Liquid spilt in a flask heater has to cross the electrics compartment and leave under the housing. Design the piece that takes it across. Heights are from the bench, and everything lies on one vertical axis.

- Liquid arrives from a spout, 12.7 mm outside, that ends at 82.7 mm. The plate round the spout has its underside at 93.5 mm.
- Spout and plate belong to an upper half that is lowered on last, unseen, and can sit 0.6 mm off centre. It must lift off again without tools at this joint.
- The compartment's steel floor lies from 15 to 15.9 mm. Its hole can suit this piece, but the joint must be tight.
- Liquid may be boiling water or ethanol. It must drip free and not creep back under the floor.
- No load. 1,000 a year, as cheap as possible.

A plain length of stock tube is enough. I take stainless 304, which stands water and ethanol, saw it to 79 mm and tumble off the burrs. It is brazed into the floor, which gives the tight joint.

The tube is 19.05 mm outside with a 0.9 mm wall, so its bore is 17.25 mm. Round the 12.7 mm spout that leaves 2.3 mm a side, against 0.6 mm of possible offset, so the upper half goes on blind and the two never touch.

It stands from 10 to 89 mm. The spout then dips 6.3 mm into it and drips land inside, while 4.5 mm stays free below the plate. At the bottom it sticks out 5 mm under the floor, so drops fall from its edge and don't spread along the sheet. The other 10 mm to the bench keep the end open.

CAD program (OpenSCAD, mm):

```openscad
// Drain tube, upright; z = 0 is its lower end, 10 mm above the bench.

$fn = 96;

TUBE_D = 19.05;
TUBE_WALL = 0.9;
TUBE_L = 79;

eps = 0.01;

difference() {
    cylinder(d = TUBE_D, h = TUBE_L);
    translate([0, 0, -eps])
        cylinder(d = TUBE_D - 2 * TUBE_WALL, h = TUBE_L + 2 * eps);
}
```
